The thumb piece for a remote control's joystick. There are two on each remote, so 400,000 a year.

Take the crossing of the stick's two tilt axes as the origin, z up along the lever. The zinc lever is 4 mm across and ends at z 14, with a flat 1.2 mm from its axis over the top 5 mm. It tilts 25° about each axis in a square gate, and so up to 33° toward the gate's corners. The joystick's case is 13 mm square with 1 mm corner radii, and its top is at z 3.5.

The cap comes up from inside through a 17.6 mm round opening in the remote's face, whose underside is at z 7.1; the opening's upper edge is at z 8.5. It must not fall out when the remote is turned over, nor turn on the lever. The user sees and touches it all the time, indoors and out.

A dome centred on the tilt axes keeps the same distance from the face at every angle, so the cap is a spherical shell of 11 mm radius with a thumb post on top. Its edge is 19.4 mm across, more than the 17.6 mm opening, so the face keeps it in and it can simply slip over the lever, without glue or screw.

The inside radius is 9.9 mm. The rounded corners of the joystick's case lie 9.5 mm from the centre, so the shell clears them at any tilt. At full tilt about one axis the edge comes inside the opening on one side and leaves a gap of about 2 mm, which I accept. Toward a corner of the gate the post hits the opening's upper edge at about 30°, 3° before the gate stops the lever, and the gap there is about 3 mm. The cap thus cuts the throw to about 22° on each axis when both are pushed at once. A post slim enough to clear the edge would have a wall of only about 0.6 mm round the lever, so I keep the post and ask the remote's programmer to take 20° on each axis as full stick. Both at once then need 27° toward the corner, 3° less than the post allows.

The bore is 4.12 mm, and a filled segment in its top 3 mm meets the lever's flat and stops the cap from turning. The post ends at z 16.3, with a slightly dished top. It is ABS, moulded in a polished cavity for gloss, and parts at the dome's edge.

The part in CadQuery (millimetres):

```python
"""Stick cap. Slips over the 4 mm lever and its flat; its dome is captive under the face."""

import math
import cadquery as cq

DOME_R = 11
DOME_EDGE = 28
LEVER_L = 14
LEVER_FLAT = 1.2


def polar(radius, angle):
    return radius * math.cos(math.radians(angle)), radius * math.sin(math.radians(angle))


edge, inner, bore = polar(DOME_R, DOME_EDGE), polar(DOME_R - 1.1, DOME_EDGE + 3.4), 2.06
neck, socket = (3.3, math.sqrt(DOME_R ** 2 - 3.3 ** 2)), (bore, math.sqrt((DOME_R - 1.1) ** 2 - bore ** 2))

cap = (
    cq.Workplane("XZ")
    .moveTo(*neck)
    .threePointArc(polar(DOME_R, 50), edge)
    .lineTo(*inner)
    .threePointArc(polar(DOME_R - 1.1, 55), socket)
    .lineTo(bore, LEVER_L)
    .lineTo(0, LEVER_L)
    .lineTo(0, 15.9)
    .lineTo(2.3, 16.3)
    .lineTo(2.8, 16.3)
    .lineTo(3.2, 15.8)
    .close()
    .revolve(360, (0, 0, 0), (0, 1, 0))
)

flat = cq.Workplane("XY", origin=(0, LEVER_FLAT + 0.06, LEVER_L - 3)).box(
    3.4, 2.2 - (LEVER_FLAT + 0.06), 3, centered=(True, False, False)
)

result = cap.union(flat)
```
